The right side of a router's gantry. Datum: y from the cross member's front edge, z from the bench, x outward from the upright's inner face.

- Cross member: top at z 72, y 0 to 101.6. M6 screws from below at y 12 and 89.6 and a 4 mm dowel at y 50.8, all at x 6.35.
- Corner bracket inside: M5 thread at y 78, z 89.
- Beam: front at y 56, z 178 to 284; M5 threads at y 63, z 185 and 277.
- Two 16 mm guide rods: y 87, z 199 and 267, reaching to x 7, M6 in their ends.
- Ball screw: 22 x 7 bearing at y 87, z 233, free to slide.
- Cover: rests on y 116 and z 285; M5 at y 108 on top, at z 189.5 and 266 behind, all at x 6.35.

Worst load: 500 N upward, 31 mm ahead of y 0. 1,500 a year, indoors.

Everything meets this piece in one plane or on its edges, so it is a flat plate: 6061-T6, 12.7 mm thick, laser-cut, then bored, milled round and tapped. That thickness puts the edge threads in its middle, with 3.35 mm beside an M6. It also leaves 5.7 mm behind the 7 mm rod seats for the screw heads to pull on.

The 500 N tips the plate about its rear edge: 500 x 132.6 = 66 N m. The front M6 takes about 0.7 kN of that, which the thread holds: an M6 x 25 through the 12.7 mm cross member engages 12.3 mm of the 14 mm tapped.

The outline follows the neighbours. It is 101.6 wide at the foot, runs back from z 130 to the beam's front at y 56, and reaches back to y 116 for the cover. The two inner corners have 10 mm radii. The bearing gets a plain 22 H7 bore right through, so it can slide. The beam and bracket screws are sunk from outside. The dowel, 10 mm long, is pressed 5 mm into a hole 7 mm deep here, and its other 5 mm stands out for the cross member.

The part in FreeCAD (millimetres):

```python
"""Right upright."""

import FreeCAD as App
import Part
from FreeCAD import Vector

METRIC = {
    5: {"pitch": 0.8, "clear": 5.5, "sink": 9.5},
    6: {"pitch": 1, "clear": 6.6, "sink": 11},
}
SCREW_BEARING_D = 22  # 608
BIG_BUSH_ROD = 16  # LM16UU
DOWEL_PRESS = 3.98
DOWEL_DEPTH = 7
LEAD_IN, SMALL_LEAD_IN = 0.5, 0.3
PLATE = 12.7
X_ROD_SEAT = 7
CROSS_W, CROSS_TOP = 101.6, 72
UPRIGHT_DOWEL_Y = CROSS_W / 2
UPRIGHT_TOP, UPRIGHT_REAR, UPRIGHT_KNEE, UPRIGHT_NECK, UPRIGHT_HEEL, UPRIGHT_BEVEL = 285, 116, 130, 211, (115, 147), 6
UPRIGHT_SCREW_EDGE = 12  # the rear thread passes behind the corner screw's counterbore
UPRIGHT_SCREWS = (UPRIGHT_SCREW_EDGE, CROSS_W - UPRIGHT_SCREW_EDGE)
CORNER_Y = 78
CORNER_SCREW_Z = 17
BEAM_Y = 56
BEAM_Z = 231
BEAM_PORT_Y = 7
BEAM_PORT_Z = 46
X_AXIS_Y, X_AXIS_Z, X_ROD_Z = 87, 233, 34
COVER_TOP_SCREW = 108
COVER_SCREWS = (189.5, 266)
WAY = {
    "+X": Vector(1, 0, 0), "-X": Vector(-1, 0, 0),
    "+Y": Vector(0, 1, 0),
    "+Z": Vector(0, 0, 1), "-Z": Vector(0, 0, -1),
}
BOTH = (-1, 1)


def opening(d, face, points, depth):
    return [Part.makeCylinder(d / 2, depth, Vector(*p), WAY[face] * -1) for p in points]


def lead_in(d, face, points, lead):
    return [Part.makeCone(d / 2 + lead, d / 2, lead, Vector(*p), WAY[face] * -1) for p in points]


def clearance(thread, face, points, depth, sink=0):
    tools = opening(METRIC[thread]["clear"], face, points, depth)
    if sink:
        tools += opening(METRIC[thread]["sink"], face, points, sink)
    return tools


def core_depth(thread, depth):
    """A blind thread is drilled two pitches deeper than it is tapped."""
    return depth + 2 * METRIC[thread]["pitch"]


def tapped(thread, face, points, depth):
    core = thread - METRIC[thread]["pitch"]
    return opening(thread, face, points, depth) + opening(core, face, points, core_depth(thread, depth))


def seat(d, face, points, depth):
    """A bored or reamed H7 hole with a lead-in."""
    return opening(d, face, points, depth) + lead_in(d, face, points, LEAD_IN)


def reamed(d, face, points, depth=DOWEL_DEPTH):
    """Holes for dowels, which are pressed into one piece and slip into the other."""
    return opening(d, face, points, depth) + lead_in(d, face, points, SMALL_LEAD_IN)


UPRIGHT_OUTLINE = [
    (0, CROSS_TOP), (CROSS_W, CROSS_TOP), (CROSS_W, UPRIGHT_HEEL[0]), (UPRIGHT_REAR, UPRIGHT_HEEL[1]), (UPRIGHT_REAR, UPRIGHT_TOP),
    (BEAM_Y + UPRIGHT_BEVEL, UPRIGHT_TOP), (BEAM_Y, UPRIGHT_TOP - UPRIGHT_BEVEL), (BEAM_Y, UPRIGHT_NECK), (0, UPRIGHT_KNEE),
]
UPRIGHT_CROOK_R = 10


def upright_section():
    """The inner face of an upright; heights count from the bench."""
    points = [Vector(0, y, z) for y, z in UPRIGHT_OUTLINE]
    return Part.Face(Part.makePolygon(points + points[:1]))


def upright_holes():
    outer, inner, x = "+X", "-X", PLATE
    return {
        "bearing": seat(SCREW_BEARING_D, outer, [(x, X_AXIS_Y, X_AXIS_Z)], PLATE),
        "rod screws": clearance(6, outer, [(x, X_AXIS_Y, X_AXIS_Z + s * X_ROD_Z) for s in BOTH], PLATE),
        "beam": clearance(5, outer, [(x, BEAM_Y + BEAM_PORT_Y, BEAM_Z + s * BEAM_PORT_Z) for s in BOTH], PLATE, 5.5),
        "corner": clearance(5, outer, [(x, CORNER_Y, CROSS_TOP + CORNER_SCREW_Z)], PLATE, 7),
        "rods": seat(BIG_BUSH_ROD, inner, [(0, X_AXIS_Y, X_AXIS_Z + s * X_ROD_Z) for s in BOTH], X_ROD_SEAT),
        "cross member": tapped(6, "-Z", [(x / 2, y, CROSS_TOP) for y in UPRIGHT_SCREWS], 14),
        "dowel": reamed(DOWEL_PRESS, "-Z", [(x / 2, UPRIGHT_DOWEL_Y, CROSS_TOP)]),
        "cover top": tapped(5, "+Z", [(x / 2, COVER_TOP_SCREW, UPRIGHT_TOP)], 11),
        "cover rear": tapped(5, "+Y", [(x / 2, UPRIGHT_REAR, z) for z in COVER_SCREWS], 11),
    }


plate = upright_section().extrude(Vector(PLATE, 0, 0))
crooks = [Vector(PLATE / 2, *UPRIGHT_OUTLINE[i]) for i in (2, 7)]
plate = plate.makeFillet(
    UPRIGHT_CROOK_R,
    [e for e in plate.Edges if any(e.CenterOfMass.distanceToPoint(c) < 0.01 for c in crooks)],
)

for tools in upright_holes().values():
    for tool in tools:
        plate = plate.cut(tool)

# the drill's point
plate = plate.cut(Part.makeCone(
    DOWEL_PRESS / 2, 0, 0.3 * DOWEL_PRESS,
    Vector(PLATE / 2, UPRIGHT_DOWEL_Y, CROSS_TOP + DOWEL_DEPTH), Vector(0, 0, 1),
))

result = plate
Part.show(result)
```
